A 5 g camera pod turns 90 degrees up and down on plain bearings and would rattle in the backlash of its drive gears, so something between its left side and the fixed cheek must press it sideways with about 1 N and drag with about 2 N mm. The gap is about 0.75 mm wide around a 4.4 mm trunnion; a camera lead with its plug already on lies in a slot in the trunnion that opens forward, and the pod's own seam runs 2.5 mm ahead of the axis. The servo is rated 6 N mm, so the drag must not grow much, and 100,000 pieces are needed a year, for use at 0 to 40 °C.

A steel wave spring would need a tight gap. Soft foam tolerates moulding scatter, and die-cut self-adhesive sheet costs little.

The sheet is 1.2 mm thick and is squeezed to about 0.75 mm, by more than a third. On about 50 mm² of area, 1 N is only 0.02 MPa, so the foam must be a soft grade. With a friction coefficient near 0.5 at 4 mm mean radius it drags with the 2 N mm asked for. Both figures need a test on the chosen foam.

A closed ring would not pass the plug, so the washer is a U that slips on from behind the trunnion, past the lead. Its band is 3 mm wide and clears the trunnion by 0.1 mm. The legs end 2.4 mm ahead of the axis, just short of the pod's seam, so the washer sticks to one half only and the pod can still be opened.

The part in CadQuery (millimetres):

```python
"""Friction washer. Squeezed by a third between the pod and the left cheek. Its 1 N takes up the end float, and its drag of about 2 N mm keeps the pod from rattling in the mesh."""

import cadquery as cq

POD_SEAM = 2.5  # ahead of the axis
TRUNNION_D = 4.4
FRICTION_W = 3
FRICTION_T = 1.2


def rounded_outline(corners, thickness):
    """A flat through these corners: x, y and radius."""
    flat = cq.Workplane("XY").polyline([(x, y) for x, y, _ in corners]).close().extrude(thickness)
    for x, y, r in corners:
        flat = flat.edges(cq.selectors.NearestToPointSelector((x, y, thickness / 2))).fillet(r)
    return flat


def friction_outline():
    """Corners of the friction washer, which is open toward the lead's slot: x, y and radius."""
    inner, outer, end = TRUNNION_D / 2 + 0.1, TRUNNION_D / 2 + 0.1 + FRICTION_W, 0.1 - POD_SEAM
    side = [(end, inner, 0.6), (inner, inner, inner - 0.05)], [(outer, outer, outer - 0.05), (end, outer, 0.6)]
    flipped = lambda corners: [(x, -y, r) for x, y, r in corners[::-1]]
    return side[0] + flipped(side[0]) + flipped(side[1]) + side[1]


washer = rounded_outline(friction_outline(), FRICTION_T)

result = washer
```
